- Front half of a barrel-shaped webcam housing, 24.4 mm across, for indoor use.
- Datum: the middle of the barrel; x ahead, y along the barrel, z up. The rear half meets it at x = 0.
- Camera board: 34 x 16 x 1.2 mm, front face at x = 0. Its lens tube is 14 mm across and reaches x = 11.
- Focus ring: 17.6 mm across, on the lens, with its back at x = 15. It must stop after moving 0.5 mm inward.
- Microphone: 4 mm across, at y = −11.2, z = 4, with its front at x = 2.
- Two 2 mm tapping screws come from behind at y = ±14.5 and end at x = 5.6.
- End caps: bored 19.7 mm, they start at y = ±19.5. Each has a 4 mm wide snap window in front, with its ledge 1.3 mm from the cap's mouth.
- Neck: enters from below. It is a square 5.2 mm across corners, two of them on x = 0, between collars at z = −12.2 and −10.3.
- 3,000 a year.

The housing has to hold a board, a neck and two caps with only two screws, so most of the fixing is moulded in. ABS suits the snaps. Split through the barrel's axis, the half draws straight off its core.

The wall is 1.5 mm. A snout 20.2 mm across surrounds the lens tube with at least 0.4 mm of room and ends at x = 14.5, so its face is the focus ring's stop.

Two posts end at x = 0, where the board rests, and take the screws. Four ribs hold the board's long edges and reach 2 mm past the joint, so they also line up the rear half.

At each end a spigot 19.6 mm across carries a barb 0.55 mm high. Its back slopes, so the cap can be prised off again. The neck's square leaves a V-shaped notch, slightly tight, so that the screws clamp it. A 1.2 mm countersunk hole lets sound to the microphone.

The model, in CadQuery:

```python
"""Front shell."""

import math
import cadquery as cq

DRAFT = 1
ROOT_R = 0.6
PILOT = 1.6
STEM_KEY = 5.2
KEY_GRIP = 0.04
SHELL_R = 12.2
SHELL_WALL = 1.5
SHELL_HALF = 19.5
SPIGOT_R = 9.8
SPIGOT_L = 3
SNOUT_R = 10.1
SNOUT_X = 14.5
LENS_D = 14
MIC_Y = -11.5
SHELL_SCREW_Y = 14.5
SENSOR_BOARD = (34, 16, 1.2)
GUIDE_Y = 12
CAP_BARB, CAP_LEDGE, CAP_WINDOW = 0.55, 1.3, 4  # a barb on each half spigot snaps into a window of the cap
BARB_BACK, BARB_LAND = 0.45, 0.15  # the barb's back slopes, so that the cap can be prised off
SIDES = (-1, 1)


def slope(height, angle=DRAFT):
    return abs(height) * math.tan(math.radians(angle))


def rod(d, start, end, taper):
    """A round bar from start to end; taper is what its radius loses on the way."""
    way = cq.Vector(*end) - cq.Vector(*start)
    return cq.Workplane(obj=cq.Solid.makeCone(d / 2, d / 2 - taper, way.Length, cq.Vector(*start), way))


def shell_half():
    """Half a barrel on +x, with a spigot at each end."""
    bore, end = SHELL_R - SHELL_WALL, SHELL_HALF + SPIGOT_L
    wall = [
        (SHELL_HALF - 0.2, SHELL_R),
        (SHELL_HALF, SPIGOT_R),
        (end, SPIGOT_R),
        (end + 0.1, SPIGOT_R - 1.2),
        (SHELL_HALF - 1.2, SPIGOT_R - 1.2),
        (SHELL_HALF - 2, bore),
    ]
    section = (
        cq.Sketch()
        .polygon(wall + [(-y, r) for y, r in wall[::-1]] + wall[:1])
        .vertices(cq.selectors.BoxSelector((-SHELL_HALF + 1.5, bore - 0.5, -1), (SHELL_HALF - 1.5, bore + 0.5, 1)))
        .fillet(ROOT_R)
        .reset()
    )
    half = cq.Workplane("YZ").placeSketch(section).revolve(180, (0, 0, 0), (1, 0, 0))

    ledge, tip = SHELL_HALF + CAP_LEDGE, SPIGOT_R + CAP_BARB
    crest = ledge + BARB_BACK
    barb = [
        (SPIGOT_R - 0.4, ledge),
        (SPIGOT_R, ledge),
        (tip, crest),
        (tip, crest + BARB_LAND),
        (SPIGOT_R, end),
        (SPIGOT_R - 0.4, end),
    ]
    for side in SIDES:
        half = half.union(
            cq.Workplane("XY")
            .polyline([(r, side * y) for r, y in barb])
            .close()
            .extrude(CAP_WINDOW / 2 - 0.5, both=True)
        )
    stem_key = cq.Workplane("XY").polygon(4, STEM_KEY - KEY_GRIP).extrude(-SHELL_R - 1)
    return half.cut(stem_key)


bore, edge = SHELL_R - SHELL_WALL, SENSOR_BOARD[1] / 2

snout = (
    rod(2 * SNOUT_R, (4, 0, 0), (SNOUT_X, 0, 0), slope(SNOUT_X - 4))
    .faces(">X")
    .edges()
    .fillet(1)
    .cut(cq.Workplane("XZ").circle(bore).extrude(SHELL_HALF, both=True))
)
shell = (
    shell_half()
    .union(snout)
    .cut(rod(LENS_D + 1.4, (0, 0, 0), (SNOUT_X, 0, 0), 0.3))
    .copyWorkplane(cq.Workplane("YZ", origin=(SHELL_R + 0.2, 0, 0)))
    .pushPoints([(MIC_Y, 0)])
    .cskHole(2 * 0.6, 2 * 1.3, 90, depth=SHELL_R / 2)
)

# ribs that locate the board and the rear shell
rib = [
    (-2, edge + 0.5),
    (-1.4, edge + 0.15),
    (7.6, edge),
    (4, bore),
    (0, bore + 0.5),
    (0, bore - 0.05),
    (-1.4, bore - 0.2),
    (-2, bore - 0.7),
]
for y in (-GUIDE_Y, GUIDE_Y):
    drafted = cq.Workplane("YZ", origin=(-2, y, 0)).rect(1, 2 * SHELL_R).extrude(SHELL_R, taper=-DRAFT)
    for side in SIDES:
        shell = shell.union(
            cq.Workplane("XZ", origin=(0, y, 0))
            .polyline([(x, side * z) for x, z in rib])
            .close()
            .extrude(1, both=True)
            .intersect(drafted)
        )

for y in (-SHELL_SCREW_Y, SHELL_SCREW_Y):
    shell = shell.union(rod(4.2, (bore + 0.3, y, 0), (0, y, 0), slope(bore)))
    shell = shell.cut(rod(PILOT + 0.1, (0, y, 0), (bore - 2, y, 0), 0.09))

result = shell
```
